Between a robot's tool flange and the housing round it there is an open ring gap, with a force sensor behind it. This part closes the gap against splashes and dust (IP54).
- Flange: a groove of Ø56.8, 3 mm wide, in a neck of Ø58.4.
- Housing: a smooth bore of Ø61.4 round the groove.
- The flange doesn't turn in the housing. It shifts by up to 0.15 mm sideways and 0.17 mm along the axis.
- Whatever the seal pushes on the flange is read as tool force, so keep it under 1 N.
- It has to go on over the neck in one piece.
- 0 to 50 °C; 3,000 a year.

Softness decides this part, because its force goes straight into the sensor's reading. An O-ring squeezed in the gap would push far too hard, so I use a thin leaning lip in moulded silicone.

The back is a band 1 mm thick and 3 mm high. Its bore is 56 mm, so it is stretched by 1.4% in the groove and stays there without glue. The lip is about 0.5 mm thick and is moulded out to Ø61.8. Stretching the back carries it on to about Ø62.5, so the housing's bore bends it in by some 0.55 mm all round, and it stays in touch as the flange shifts by 0.15 mm. It opens toward the tool, and a splash presses it onto the bore.

The mould parts at the lip's edge, so the pocket behind the lip and the lip's outer side each come out of their own half. The force under 1 N is still to be measured, with the seal stretched on its flange: there the lip pushes nearly three times as hard as its moulded size of Ø61.8 suggests.

CAD program (build123d, mm):

```python
"""Tool seal. Stretched into the flange's groove. Its soft lip leans outward on the housing's bore, and should put under 1 N on the force sensor. Drawn as moulded, before it is stretched; +Z points to the tool."""

from build123d import *

LIP_GROOVE = 56.8
LIP_BORE = 61.4
LIP_HIGH = 3
LIP_FLARE = 2.7
LIP_GRIP = 0.4


def half_section(outside, inside=None):
    """Half section of a round piece. Both lists run from the lower end to the upper: (diameter, z), then a chamfer, or a radius with a minus sign."""
    inside = inside or [(0, outside[0][1]), (0, outside[-1][1])]
    corners = [*outside, *inside[::-1]]
    with BuildSketch(Plane.XZ) as section:
        Polygon(*[(c[0] / 2, c[1]) for c in corners], align=None)
        for d, z, size in (c for c in corners if len(c) == 3):
            corner = section.vertices().sort_by_distance((d / 2, z, 0))[0]
            chamfer(corner, size) if size > 0 else fillet(corner, -size)
    return section.sketch


bore, back, tip = LIP_GROOVE - 2 * LIP_GRIP, LIP_GROOVE + 1.2, LIP_BORE + LIP_GRIP
with BuildPart() as seal:
    revolve(half_section([(back, 0), (tip, LIP_FLARE), (tip - 0.9, LIP_HIGH), (back, 0.9, -0.2), (back, LIP_HIGH)], [(bore, 0), (bore, LIP_HIGH)]))

result = seal.part
```
